In a drone's camera gimbal, this arm links the pan motor above to the roll motor behind. Datum: where the pan and roll axes cross.

- Pan motor: its turning face is 79.5 up, with four M2.5 threads on a 24 circle. Three cables, 1.4 to 1.8 thick, come down through its shaft.
- Roll motor: 35 in diameter, 15 long, its fixed base 66.5 behind, with four M2.5 threads on a 25 circle. One cable ends there; two go on through its shaft.
- Camera yoke: on the roll motor's front face, 51.5 behind. It reaches up to 49 to either side, and is up to 40 high at its ends and 24 elsewhere. A 3 mm pin on it, 19.2 from the roll axis toward +X when the yoke is level, stands 3 to the rear.
- Camera head: hangs in the yoke. As it tilts and rolls, its corners reach up to 49 from the datum.
- Damper plate: lies round the hub, 71 to 73 up, and does not turn. Its hole on the pan axis is 34 in diameter. Four pins hang through it, 38.3 from that axis, down to 59.2 up. The arm pans all the way round under them.

Roll must stop at 52° each way. About 0.4 kg hangs on the arm, and any flexing blurs the picture. No cable may show. 150 a year.

Stiffness comes first, so the arm is one piece milled from 6061, without a joint between the motors.

A hub 32 in diameter meets the pan motor. It is hollow between the four screw bosses, which saves weight and gives the cables a room. From there a crank 15 wide slopes down at 18°, high and narrow enough that the yoke's ends pass below or beside it at full roll. It clears the camera head below by 5 and the damper plate's pins above by 2. The hub has 1 to spare all round in the plate's hole.

The cables run inside the crank, in a drilled way 7 in diameter with room for a liner. They come out behind the roll motor, in a channel between two ribs that a lid can close.

The roll motor sits in a housing 39 in diameter, bored 36.2, against a wall 2.5 thick. A notch in the housing's rim spans 56.5° each way. The yoke's pin takes up 4.5° of that, so roll stops at 52°.

The model, in FreeCAD:

```python
"""Pan arm. Milled from the solid. The cables run from the hub down a drilled way in the crank, and under the roll lid to the motor's shaft"""

import FreeCAD as App
import Part
from FreeCAD import Vector
from math import acos, asin, cos, degrees, radians, sin, sqrt, tan

UP = Vector(0, 0, 1)
AFT = Vector(0, 1, 0)
CLEAR = {2: 2.4, 2.5: 2.9, 3: 3.4, 4: 4.5, 5: 5.5}
DRILL_POINT = 0.3


def polar(radius, angle):
    return Vector(radius * cos(radians(angle)), radius * sin(radians(angle)), 0)


def ring_of(diameter, count=4, first=45):
    return [polar(diameter / 2, first + k * 360 / count) for k in range(count)]


KEY_D = 3
KEY_L = 6
COLUMN_Z = 110
POST_L = 28
DAMPER_GAP = 7
PLATE_T = 2
FIXED_Z = COLUMN_Z - POST_L - PLATE_T
FLOAT_Z = FIXED_Z - DAMPER_GAP - PLATE_T
PAN_H = 23.5
PAN_HUB = 32
BIG_MOTOR = dict(d=35, h=15, bore=8, m=2.5, base=25, rotor=24)  # pan and roll
PAN_TOP = FLOAT_Z + PLATE_T + PAN_H
PAN_FACE = PAN_TOP - 2 - BIG_MOTOR["h"]
ROLL_RANGE = 50
OVERRUN = 2
HUB_LOW, CRANK_HALF, ROLL_D, ROLL_FACE, ROLL_END = 61.5, 7.5, 39, 51.5, 77
CRANK_FROM, CRANK_TO, CRANK_WAY_Y = -14, 23, 1.5  # where the crank's lower face, its upper face and the cables' way in it leave the hub's underside
CRANK_SLOPE, CRANK_WAY_D, LEG_Y = 18, 7, 64
MOTOR_WALL = 2.5
PIVOT_BEVEL = 0.3


def bend(start, centre, end):
    """The shorter arc about a centre."""
    middle = (start - centre + end - centre).normalize()
    return Part.Arc(start, centre + middle * start.distanceToPoint(centre), end).toShape()


def line(start, end):
    return Part.LineSegment(start, end).toShape()


def outline(points):
    """A face through corners (u, v) or (u, v, radius)."""
    corners = [Vector(p[0], p[1], 0) for p in points]
    bends = []
    for k, p in enumerate(points):
        corner = corners[k]
        if len(p) > 2:
            back = (corners[k - 1] - corner).normalize()
            on = (corners[(k + 1) % len(corners)] - corner).normalize()
            half = back.getAngle(on) / 2
            reach = p[2] / tan(half)
            centre = corner + (back + on).normalize() * (p[2] / sin(half))
            bends.append((corner + back * reach, centre, corner + on * reach))
        else:
            bends.append((corner, None, corner))
    edges = []
    for k, (start, centre, end) in enumerate(bends):
        if centre is not None:
            edges.append(bend(start, centre, end))
        edges.append(line(end, bends[(k + 1) % len(bends)][0]))
    return Part.Face(Part.Wire(edges))


def both_halves(points):
    """The corners of one half, and the same mirrored across the second axis."""
    return points + [(-p[0], *p[1:]) for p in points[::-1]]


def across(face, start, end):
    """A cross section, drawn in x and z, made solid from y = start to y = end."""
    solid = face.extrude(Vector(0, 0, end - start))
    solid.Placement = App.Placement(Vector(0, end, 0), App.Rotation(Vector(1, 0, 0), 90))
    return solid


PAN_ROTOR_SCREWS = ring_of(BIG_MOTOR["rotor"])
ROLL_STATOR_SCREWS = ring_of(BIG_MOTOR["base"])
ROLL_PEG = Vector(BIG_MOTOR["d"] / 2 + 1.7, ROLL_FACE + KEY_L / 2, 0)
ROLL_MOUTH, ROLL_BORE, ROLL_SEAT = ROLL_FACE + 1, BIG_MOTOR["d"] + 1.2, ROLL_FACE + BIG_MOTOR["h"]
ROLL_BACK = ROLL_SEAT + MOTOR_WALL
ROLL_STOP, ROLL_NOTCH_END, ROLL_WAY_D, SCREW_WAY_D = ROLL_RANGE + OVERRUN + degrees(asin(KEY_D / 2 / ROLL_PEG.x)), ROLL_PEG.y + 0.5, 9, 5.2
HUB_FLOOR, HUB_WELL, HUB_WELL_W, HUB_WELL_L, ROLL_WALL, ROLL_CHANNEL, BLEND = HUB_LOW + 1.5, HUB_LOW - 1.5, 8, 8, 1.5, ROLL_WAY_D + 0.2, 4.2


def crank_z(y, start=CRANK_WAY_Y):
    """The height of the way in the crank, or of one of the crank's faces."""
    return HUB_LOW - (y - start) * tan(radians(CRANK_SLOPE))


CRANK = [(CRANK_FROM, HUB_LOW), (LEG_Y, crank_z(LEG_Y, CRANK_FROM), 6.2), (LEG_Y, 0), (ROLL_END, 0), (ROLL_END, crank_z(ROLL_END, CRANK_TO)), (CRANK_TO, HUB_LOW)]
CRANK_TOP = crank_z(ROLL_END, CRANK_TO)
CRANK_WAY_L = 79


def hub_room():
    """The hub is hollow between the bosses of the pan motor's screws."""
    room, post, r = PAN_HUB / 2 - 1.4, SCREW_WAY_D / 2 + 1.2, 2.7
    ring = BIG_MOTOR["rotor"] / 2
    turn = degrees(acos(((room - r) ** 2 + ring ** 2 - (post + r) ** 2) / (2 * (room - r) * ring)))
    edges = []
    for angle in (45, 135, 225, 315):
        screw = polar(ring, angle)
        before, after = polar(room - r, angle - turn), polar(room - r, angle + turn)
        first = screw + (before - screw) * (post / (post + r))
        last = screw + (after - screw) * (post / (post + r))
        edges += [
            bend(polar(room, angle - turn), before, first),
            bend(first, screw, last),
            bend(last, after, polar(room, angle + turn)),
            bend(polar(room, angle + turn), Vector(0, 0, 0), polar(room, angle + 90 - turn)),
        ]
    return Part.Face(Part.Wire(edges))


def roll_back():
    """The roll housing and the crank's leg, seen from behind."""
    r = ROLL_D / 2
    x = CRANK_HALF + BLEND
    y = sqrt((r + BLEND) ** 2 - x ** 2)
    k = r / (r + BLEND)
    top = CRANK_TOP - 1  # ends inside the crank
    return Part.Face(Part.Wire([
        Part.Arc(Vector(x * k, y * k, 0), Vector(0, -r, 0), Vector(-x * k, y * k, 0)).toShape(),
        bend(Vector(-x * k, y * k, 0), Vector(-x, y, 0), Vector(-CRANK_HALF, y, 0)),
        line(Vector(-CRANK_HALF, y, 0), Vector(-CRANK_HALF, top, 0)),
        line(Vector(-CRANK_HALF, top, 0), Vector(CRANK_HALF, top, 0)),
        line(Vector(CRANK_HALF, top, 0), Vector(CRANK_HALF, y, 0)),
        bend(Vector(CRANK_HALF, y, 0), Vector(x, y, 0), Vector(x * k, y * k, 0)),
    ]))


def roll_rooms():
    """Behind the roll motor's seat: the cables' channel between two ribs, and each side of it a pocket for the motor's screws."""
    rooms = [outline(both_halves([(ROLL_CHANNEL / 2, ROLL_WALL - ROLL_D / 2, 3.2), (ROLL_CHANNEL / 2, CRANK_TOP - ROLL_WALL, 3.2)]))]
    outer, r = ROLL_D / 2 - ROLL_WALL, 2.2
    rib = ROLL_CHANNEL / 2 + ROLL_WALL
    x = rib + r
    y = sqrt((outer - r) ** 2 - x ** 2)
    k = outer / (outer - r)
    for side in (1, -1):
        high, low = Vector(side * x, y, 0), Vector(side * x, -y, 0)
        rooms.append(Part.Face(Part.Wire([
            line(Vector(side * rib, -y, 0), Vector(side * rib, y, 0)),
            bend(Vector(side * rib, y, 0), high, high * k),
            bend(high * k, Vector(0, 0, 0), low * k),
            bend(low * k, low, Vector(side * rib, -y, 0)),
        ])))
    return rooms


def roll_web():
    """The crank spreads into the roll housing."""
    # the flanks start inside the housing, on the line from its widest place
    return outline(both_halves([(ROLL_D / 2 - 0.35, 2.9), (ROLL_D / 2 - 3.5, 29, 10), (CRANK_HALF, crank_z(LEG_Y, CRANK_FROM) + 1, BLEND), (CRANK_HALF, CRANK_TOP)]))


def hub_well():
    r = HUB_WELL_W / 2
    return Part.Face(Part.Wire([
        Part.Arc(Vector(-r, 0, 0), Vector(0, -r, 0), Vector(r, 0, 0)).toShape(),
        line(Vector(r, 0, 0), Vector(r, HUB_WELL_L, 0)),
        Part.Arc(Vector(r, HUB_WELL_L, 0), Vector(0, HUB_WELL_L + r, 0), Vector(-r, HUB_WELL_L, 0)).toShape(),
        line(Vector(-r, HUB_WELL_L, 0), Vector(-r, 0, 0)),
    ]))


arm = outline(CRANK).extrude(Vector(0, 0, 2 * CRANK_HALF))
arm.Placement = App.Placement(Vector(-CRANK_HALF, 0, 0), App.Rotation(Vector(1, 1, 1), 120))  # drawn in y and z
for part in (
    Part.makeCylinder(PAN_HUB / 2, PAN_FACE - HUB_LOW, Vector(0, 0, HUB_LOW), UP),
    Part.makeCylinder(ROLL_D / 2, ROLL_BACK - ROLL_MOUTH, Vector(0, ROLL_MOUTH, 0), AFT),
    across(roll_web(), LEG_Y, ROLL_BACK),
    across(roll_back(), ROLL_BACK, ROLL_END),
):
    arm = arm.fuse(part).removeSplitter()

cuts = [
    Part.makeCylinder(ROLL_BORE / 2, ROLL_SEAT - ROLL_MOUTH, Vector(0, ROLL_MOUTH, 0), AFT),
    Part.makeCone(ROLL_BORE / 2 + PIVOT_BEVEL, ROLL_BORE / 2, PIVOT_BEVEL, Vector(0, ROLL_MOUTH, 0), AFT),
]

notch = Part.makeCylinder(ROLL_D / 2 + 1, ROLL_NOTCH_END - ROLL_MOUTH, Vector(0, 0, 0), UP, 2 * ROLL_STOP)  # its ends stop the roll
notch.Placement = App.Placement(Vector(0, ROLL_MOUTH, 0), App.Rotation(Vector(1, 0, 0), -90) * App.Rotation(UP, -ROLL_STOP))
cuts.append(notch)

cuts += [across(room, ROLL_BACK, ROLL_END) for room in roll_rooms()]
cuts.append(Part.makeCylinder(ROLL_WAY_D / 2, MOTOR_WALL, Vector(0, ROLL_SEAT, 0), AFT))
cuts.append(hub_room().extrude(Vector(0, 0, PAN_FACE - HUB_FLOOR)).translated(Vector(0, 0, HUB_FLOOR)))
cuts.append(hub_well().extrude(Vector(0, 0, HUB_FLOOR - HUB_WELL)).translated(Vector(0, 0, HUB_WELL)))

# A drilled way, which ends in the drill's point.
mouth = Vector(0, ROLL_END, crank_z(ROLL_END))
inward = Vector(0, -cos(radians(CRANK_SLOPE)), sin(radians(CRANK_SLOPE)))
cuts.append(Part.makeCylinder(CRANK_WAY_D / 2, CRANK_WAY_L + 2, mouth - inward * 2, inward))
cuts.append(Part.makeCone(CRANK_WAY_D / 2, 0, DRILL_POINT * CRANK_WAY_D, mouth + inward * CRANK_WAY_L, inward))

for p in PAN_ROTOR_SCREWS:
    cuts.append(Part.makeCylinder(CLEAR[2.5] / 2, MOTOR_WALL, Vector(p.x, p.y, PAN_FACE - MOTOR_WALL), UP))
for p in ROLL_STATOR_SCREWS:
    cuts.append(Part.makeCylinder(CLEAR[2.5] / 2, MOTOR_WALL, Vector(p.x, ROLL_SEAT, p.y), AFT))
for p in PAN_ROTOR_SCREWS:
    cuts.append(Part.makeCylinder(SCREW_WAY_D / 2, 30, Vector(p.x, p.y, PAN_FACE - MOTOR_WALL - 30), UP))

for tool in cuts:
    arm = arm.cut(tool)

result = arm.removeSplitter()
Part.show(result)
```
